Each folding arm of a spraying drone turns on one pin.

- Fixed cheeks: two, each 11.9 mm thick and 58 mm over both outer faces, with reamed 8 mm bores.
- Between them: the arm's tongue on two polymer bushes with 8 mm bores. Each bush bears over 10 mm, starting right beside its cheek.
- Load: 5 kN across the pin at full thrust, shared by both bushes.
- Motion: 90 degrees by hand, a few times a day.
- It must stay in under vibration, yet come out with a hex key when an arm is changed.
- Water, dust and fertiliser.
- 1,600 a year.

Bending decides the material. Each side carries 2.5 kN, and the middle of a cheek lies about 11 mm from the middle of its bush. That gives 2,500 x 11 / 49.5 = 560 MPa in an 8 mm pin, which would bend ordinary stainless steel. Type 420 can be hardened well past it and still resists the wet. The pin is turned from bar, hardened and ground to 7.96 mm, so that it slides into the reamed bores and runs smoothly in the bushes.

A 12 mm head stops it on one side. In the other end is an M5 thread, 10 mm deep, for a screw whose head keeps the pin in. The drilling for that thread just reaches past the cheek's inner face. There the pin is a ring of 36 mm², and the shear is 70 MPa.

The shank is 58.1 mm long, 0.1 more than the cheeks, so the screw tightens on the pin and doesn't squeeze the hinge. A 0.4 mm chamfer leads it in.

With a plain round head the pin would turn along with the screw, which is set in thread locker, and couldn't be relied on to come out with a hex key. So the head has a 3 mm hex socket, 3 mm deep, in which a second key holds the pin still. The socket is broached before hardening, in a 3.1 mm hole drilled 1 mm deeper to take the chips.

CAD program (CadQuery, mm):

```python
"""Hinge pin."""

import math

import cadquery as cq

PITCH = {3: 0.5, 4: 0.7, 5: 0.8, 6: 1.0, 8: 1.25, 16: 1.5, 24: 1.5, 33: 2}
PIN_PLAY = 0.04
ROOT_W = 58
PIVOT_D = 8
HEAD_T = 2.5
KEY, KEY_DEPTH, KEY_DRILL = 3, 3, (3.1, 4)  # hex socket that holds the pin still; drilled deeper, for the broach's chips


def tap_drill(d):
    return round(d - PITCH[d] + 0.01, 1)


def pin_profile(d, grip):
    """A headed pin, shank toward -z; a screw in its tip keeps it in."""
    r, head, length = (d - PIN_PLAY) / 2, d / 2 + 2, grip + 0.1
    return [(0, -length), (r - 0.4, -length), (r, 0.4 - length), (r, 0), (head, 0), (head, HEAD_T - 1), (head - 1, HEAD_T), (0, HEAD_T)]


d = PIVOT_D
grip = ROOT_W
tap_d, tap_depth = 5, 10

part = cq.Workplane("XZ").polyline(pin_profile(d, grip)).close().revolve(360, (0, 0), (0, 1))

# tapped hole in the tip
part = (
    part.faces("<Z").workplane()
    .hole(tap_d, tap_depth)
    .faces("<Z").workplane()
    .hole(tap_drill(tap_d), tap_depth + 3 * PITCH[tap_d])
)

# hex socket in the head
socket = (
    cq.Workplane("XY", origin=(0, 0, HEAD_T))
    .polygon(6, KEY / math.cos(math.pi / 6))
    .extrude(-KEY_DEPTH)
)
part = part.faces(">Z").workplane().hole(*KEY_DRILL).cut(socket)

result = part
```
